Sunk in an air cylinder's end cap, this nut tightens a tie rod and also gives the host machine its mounting thread. Depths are from the cap's mounting face.
- Hole in the cap: 10.6 mm diameter, 26.2 mm deep, ending in a shoulder round a 6.4 mm hole.
- Tie rod: M6, its end at 17.5 mm, coming from inside.
- Host's screw: M6, from outside, up to 16 mm deep.
- The nut is tightened from outside to 5 N m, giving 4.2 kN. It must not stand above the face.
- An overtightened host screw must not stretch the tie rod to yield. Tie and barrel together give 1 mm per 12.5 kN.
- Indoor factory air.
- 96,000 a year.

At 96,000 a year the nut is cold-headed from C10C wire with its socket formed in, then pierced, tapped M6 right through and zinc plated black. Turning would waste the core and need a separate broaching step.

It is 10.4 mm across and 26 mm long, so it stands 0.2 mm below the face. If a host screw is overtightened, the nut moves those 0.2 mm and lands on the host. That adds only 0.2 × 12.5 = 2.5 kN to the tie rod.

The drive is an internal hexagon, 6.1 mm across flats and 4 mm deep, as the hole leaves no room for a spanner. The M6 screw passes through it and still finds 11.8 mm of thread at full depth. The inner end keeps a broad ring, with edges broken by only 0.2 mm, to spread the load on the cap.

CAD program (OpenSCAD, mm):

```openscad
/* Sleeve nut; z runs inward from its socket end, which lies 0.2 mm below the cap's mounting face. */

$fn = 96;

lead_in = 0.5;
small_break = 0.2;
tie_thread_d = 6;
sleeve_nut_d = 10.4;
sleeve_nut_l = 26;
socket_af = 6.1;  // for a 6 mm key; the M6 screw passes through it
socket_depth = 4;
eps = 0.01;

// Threaded sleeve with its rims chamfered
module sleeve() {
    r = sleeve_nut_d / 2;
    bore_r = tie_thread_d / 2;
    rotate_extrude()
        polygon([
            [bore_r, 0],
            [r - lead_in, 0],
            [r, lead_in],
            [r, sleeve_nut_l - small_break],
            [r - small_break, sleeve_nut_l],
            [bore_r + small_break, sleeve_nut_l],
            [bore_r, sleeve_nut_l - small_break]
        ]);
}

// Hexagon prism, sized across its flats
module hexagon(af, h) {
    cylinder(r = af / 2 / cos(30), h = h, $fn = 6);
}

difference() {
    sleeve();
    translate([0, 0, -eps])
        hexagon(socket_af, socket_depth + eps);
}
```
